The crate rack of a harvest trolley rests on two cross channels. Their open ends lie just under the rack's side rails, where pickers' hands and loose stems pass. A cheek is needed at each end of each channel. Datum: the rail's underside and its outer face.

- Close the channel's end: 70 mm wide, 30 mm deep, and 3 mm behind the rail's outer face.
- Finish level with the rail's outer face.
- Stiffen the rail to both sides of its support.
- A tube of the trolley's frame runs below, its top 35.5 mm under the rail and its side 3.5 mm inside the rail's outer face. The rack sits on rubber and must not knock on it.
- No sharp edge toward the hand.
- 480 a year.

A flat strip does all of this. Sheet of 3.04 mm fills the 3 mm recess, so the cheek's face is level with the rail. It is S235, laser-cut, and welded to the rail's underside.

Its height is bounded on both sides: 30 mm to cover the channel, and 35.5 mm to the tube below. At 33 mm it hides the channel's ends and stops 2.5 mm above the tube's top, so it doesn't hang beside the tube and knock on it when the rack shifts on its rubber.

It is 384 mm long, far more than the channel's 70 mm. That way it deepens the rail on both sides of the support, where the rail bends over it.

The two lower corners have a 2 mm radius, and the edges are broken 0.3 mm. The strip is too long for the drum, so this is done with a brush while it is flat. Powder coating follows with the whole rack.

The part in build123d (millimetres):

```python
"""Rack cheek."""

import math
from functools import cache
from build123d import *

SHEET = 3.04
EDGE_BREAK, HAND_D = 0.3, 90  # large blanks that a hand meets are brushed on both faces after cutting; the smallest hole that a hand passes


def sin(degrees):
    return math.sin(math.radians(degrees))


def tan(degrees):
    return math.tan(math.radians(degrees))


CHEEK_L = 384
CHEEK_H = 33


def outline(*corners):
    """The face within corners (x, y) or (x, y, radius)."""
    points, ends, edges = [Vector(c[0], c[1]) for c in corners], [], []
    for k, (corner, p) in enumerate(zip(corners, points)):
        radius = corner[2] if len(corner) > 2 else 0
        a, b = (points[k - 1] - p).normalized(), (points[(k + 1) % len(points)] - p).normalized()
        half = a.get_angle(b) / 2
        reach = radius / tan(half)
        ends.append((p + a * reach, p + (a + b).normalized() * (radius / sin(half) - radius) if radius else None, p + b * reach))
    for (start, middle, end), following in zip(ends, ends[1:] + ends[:1]):
        if middle is not None:
            edges.append(Edge.make_three_point_arc(start, middle, end))
        if (following[0] - end).length > 1e-6:
            edges.append(Edge.make_line(end, following[0]))
    return Face(Wire(edges))


def break_edges(sheet, t, size):
    """Chamfers both faces of a sheet along its outline and openings; round holes for screws and fittings stay as cut."""
    normals = {}
    for face in sheet.faces():
        for edge in face.edges():
            normals.setdefault(edge, []).append(face.normal_at(edge @ 0.5))
    across = lambda edge: edge.geom_type == GeomType.LINE and abs(edge.length - t) < 0.01
    small = lambda edge: edge.is_closed and edge.length < math.pi * HAND_D
    if size:
        chamfer([edge for edge, (a, *b) in normals.items() if b and a.dot(b[0]) < 0.5 and not across(edge) and not small(edge)], size)


@cache
def make_rack_cheek(edge=EDGE_BREAK):
    with BuildPart() as cheek:
        with BuildSketch():
            add(outline((-CHEEK_L / 2, -CHEEK_H, 2), (CHEEK_L / 2, -CHEEK_H, 2), (CHEEK_L / 2, 0), (-CHEEK_L / 2, 0)))
        extrude(amount=SHEET)
        break_edges(cheek.part, SHEET, edge)
    return cheek.part


result = make_rack_cheek()
```
